A small tube furnace, a steel can 88.9 mm across with 750 °C inside, stands upright in front of a steel wall and needs one support at each end, the lower bearing about 2 kg. The can is welded to the lower support, which also takes a weld-on earth tab, and ends 1 mm short of the upper one, so that it can grow when hot. Measured from the can's axis and its end face (at the top, from the support's face 1 mm above it), the wall is 52 mm behind with M4 fixings at ±34 mm, 15 mm beyond the end; a sheet guard round the can has its inner faces at ±55.1 mm and 90 mm in front, with an M4 screw in the middle, also 15 mm beyond the end, whose weld nut DIN 929 sits on the support. A 20 mm quartz tube passes along the axis, a ceramic ring of 85 mm with a 22 mm hole rests against the support, and at the upper end an M4 screw holds a probe's lug 60 mm in front of the axis; the probe's 1.5 mm sheath goes in beside the quartz tube, 11.5 mm in front of the axis. Yearly need: 300.

Both ends can share one shape if every hole is in it, so the upper support is the lower one turned over. It is laser-cut from 1.52 mm stainless 304, which needs no paint that the heat could spoil, and folded.

The rear flange is full width and 23 mm deep, which leaves 8 mm beyond the wall screws. At 2 kg the moment is 20 N x 52 mm = 1.04 N m. The 109 mm wide bend has a section modulus of 42 mm³, so it sees 25 MPa.

In front, a tab 30 mm wide is enough for the guard's screw. Its hole is 6 mm, because the collar of the M4 weld nut sits in it; the usual 4.5 mm for an M4 screw would be 1.5 mm too small. The plate fills the guard's width with 0.6 mm of play on each side and so closes it to fingers. The middle hole is 26 mm: the quartz tube passes with 3 mm all round, which leaves room for the probe's 1.5 mm sheath, and the ceramic ring still rests on the plate.

The part in CadQuery (millimetres):

```python
"""Can bracket."""

import math

import cadquery as cq

FOIL = 0.91
SKIN = 1.52
CLEAR = {3: 3.4, 4: 4.5, 8: 9}
WELD_NUT_HOLE = 6  # takes the collar of a weld nut M4, DIN 929
REAGENT_OUT = 52
CAN_SCREW = (34, 15)
HEATER_BORE = 25
SHEATH_LUG = 60
GUARD_HALF = 56
GUARD_FRONT = -90


def flange(y, out, width, height, t):
    """A right-angled bend of inside radius t on the sheet's edge at y, and its leg, which runs down; out is 1 or -1 along y."""
    s = math.sqrt(0.5)
    return (
        cq.Workplane("YZ")
        .moveTo(y, 0)
        .threePointArc((y + out * 2 * t * s, -2 * t + 2 * t * s), (y + out * 2 * t, -2 * t))
        .lineTo(y + out * 2 * t, -height)
        .lineTo(y + out * t, -height)
        .lineTo(y + out * t, -2 * t)
        .threePointArc((y + out * t * s, -2 * t + t * s), (y, -t))
        .close()
        .extrude(width / 2, both=True)
    )


half, front, edge = GUARD_HALF - FOIL - 0.6, GUARD_FRONT + 2 * SKIN, REAGENT_OUT - 2 * SKIN

# it also shuts one end of the guard
bracket = (
    cq.Workplane("XY", origin=(0, front, -SKIN))
    .box(2 * half, edge - front, SKIN, centered=(True, False, False))
    .edges("|Z and <Y")
    .fillet(3)
    .union(flange(edge, 1, 2 * half, CAN_SCREW[1] + 8, SKIN))
    .union(flange(front, -1, 30, CAN_SCREW[1] + 8, SKIN))
)

# for the guard's screw
bracket = bracket.cut(
    cq.Workplane("XZ", origin=(0, GUARD_FRONT, -CAN_SCREW[1])).circle(WELD_NUT_HOLE / 2).extrude(-SKIN)
)
bracket = bracket.cut(cq.Workplane("XY").circle((HEATER_BORE + 1) / 2).extrude(-SKIN))
# for the thermocouple's lug
bracket = bracket.cut(
    cq.Workplane("XY").center(0, -SHEATH_LUG).circle(CLEAR[4] / 2).extrude(-SKIN)
)
bracket = bracket.cut(
    cq.Workplane("XZ", origin=(0, REAGENT_OUT, -CAN_SCREW[1]))
    .pushPoints([(s * CAN_SCREW[0], 0) for s in (-1, 1)])
    .circle(CLEAR[4] / 2)
    .extrude(SKIN)
)

result = bracket
```
